Coupling a servo motor to a reducer's sun pinion, 1,800 times a year, this hub passes 0.85 N m at peak and 3,000 rpm. From its front end (z = 0) it takes the pinion's 6.03 mm shank, 5 mm long, with a 7 mm head 0.5 mm thick behind it, and a plain 8 mm motor shaft that ends at z = 6.5 and comes from a motor face at z = 31.5. A 12 × 24 × 6 mm bearing carries it at z = 5 to 11, with a 1 mm shaft circlip in front; a split clamp ring, 10 mm bore and 8 mm wide, squeezes it onto the motor shaft from z = 14.5 and must not wander along it when slack.

The motor shaft has no key, so the hub must grip it and still run true. I turn it from 42CrMo4 with the 6 mm and 8.02 mm bores in one chucking, grind the bearing journal on them, and slit the nose last.

Two crossed slits, 1 mm wide and 12.4 mm long, make four fingers about 1 mm thick under the clamp ring. They start just behind the bearing shoulder, so the fingers bend easily while the journal stays whole.

The 12.005 mm journal is tight in the bearing, which sits between a 14.5 mm shoulder and a circlip. The bearing starts where the pinion's press fit ends, so only the fading tail of the swelling there reaches its front edge. An 11 mm step and a second circlip groove hold the clamp ring with 0.2 mm of play, half of it the circlip's own in its groove. The pinion's head stops on the floor of the 8 mm bore, 1 mm short of the motor shaft.

The model, in CadQuery:

```python
"""Input hub. z = 0 is the front end. Four fingers grip the motor shaft."""

import cadquery as cq

BREAK = 0.2  # broken edge
EDGE = 0.3  # chamfer
LEAD = 0.5  # lead-in of spigots and seats
BEARING_BORE = 12
BEARING_W = 6
JOURNAL_D = BEARING_BORE + 0.005
SHAFT_GROOVE_W = 1.1
SHAFT_GROOVE_D, COLLAR_GROOVE_D = 11.5, 9.6  # on shafts of 12 and 10
RING_L = 29
FLANGE_T = 6
NECK_L = 4
HOUSING_L = 11
INPUT_SEAT_Z = 2  # keeps the bearing clear of the sun's press fit
ADAPTER_L = 17.5
HUB_BORE, MOTOR_SHAFT_ROOM = 8 + 0.02, 26  # 8 F7
ACCESS_Z = 4.5
SUN_HEAD_L = 0.5
SUN_SEAT_D, SUN_SEAT_L = 6, 5
HUB_SHOULDER_D, HUB_SHOULDER_L = 14.5, 1
HUB_STEP_D = 11  # the collar lies between it and a circlip, and so can't wander along the hub when slack
COLLAR_W = 8
COLLAR_BORE = 10
COLLAR_PLAY = 0.1
HUB_NOSE_D = COLLAR_BORE - 0.01
HUB_RIM = 1  # beyond the circlip's groove
SLIT_W = 1
RING_AT = FLANGE_T + NECK_L
HOUSING_AT = RING_AT + RING_L
ADAPTER_AT = HOUSING_AT + HOUSING_L
MOTOR_AT = ADAPTER_AT + ADAPTER_L
INPUT_BEARING_AT = HOUSING_AT + INPUT_SEAT_Z
HUB_AT = MOTOR_AT - MOTOR_SHAFT_ROOM - SUN_HEAD_L - SUN_SEAT_L
COLLAR_AT = ADAPTER_AT + ACCESS_Z - COLLAR_W / 2
HUB_BEARING_Z = INPUT_BEARING_AT - HUB_AT
HUB_SHOULDER_Z = HUB_BEARING_Z + BEARING_W
HUB_COLLAR_Z = COLLAR_AT - HUB_AT
HUB_GROOVE_Z = HUB_COLLAR_Z + COLLAR_W + COLLAR_PLAY
HUB_L = HUB_GROOVE_Z + SHAFT_GROOVE_W + HUB_RIM
HUB_SLIT_L = HUB_L - HUB_SHOULDER_Z - HUB_SHOULDER_L - EDGE  # nearly to the shoulder, so that the fingers bend easily


step = HUB_SHOULDER_Z + HUB_SHOULDER_L
hub = (
    cq.Workplane("XZ")
    .polyline([
        (SUN_SEAT_D / 2 + EDGE, 0),
        (JOURNAL_D / 2 - LEAD, 0),
        (JOURNAL_D / 2, LEAD),
        (JOURNAL_D / 2, HUB_SHOULDER_Z),
        (HUB_SHOULDER_D / 2, HUB_SHOULDER_Z),
        (HUB_SHOULDER_D / 2, step - BREAK),
        (HUB_SHOULDER_D / 2 - BREAK, step),
        (HUB_STEP_D / 2, step),
        (HUB_STEP_D / 2, HUB_COLLAR_Z),
        (HUB_NOSE_D / 2, HUB_COLLAR_Z),
        (HUB_NOSE_D / 2, HUB_L - EDGE),
        (HUB_NOSE_D / 2 - EDGE, HUB_L),
        (HUB_BORE / 2 + EDGE, HUB_L),
        (HUB_BORE / 2, HUB_L - EDGE),
        (HUB_BORE / 2, SUN_SEAT_L),
        (SUN_SEAT_D / 2 + BREAK, SUN_SEAT_L),
        (SUN_SEAT_D / 2, SUN_SEAT_L - BREAK),
        (SUN_SEAT_D / 2, EDGE),
    ])
    .close()
    .revolve(360, (0, 0, 0), (0, 1, 0))
)
for z, groove_d in ((HUB_BEARING_Z - SHAFT_GROOVE_W, SHAFT_GROOVE_D), (HUB_GROOVE_Z, COLLAR_GROOVE_D)):
    hub = hub.cut(
        cq.Workplane("XY", origin=(0, 0, z)).circle(BEARING_BORE).circle(groove_d / 2).extrude(SHAFT_GROOVE_W)
    )
for length, width in ((HUB_SHOULDER_D, SLIT_W), (SLIT_W, HUB_SHOULDER_D)):
    hub = hub.cut(cq.Workplane("XY", origin=(0, 0, HUB_L)).rect(length, width).extrude(-HUB_SLIT_L))

result = hub
```
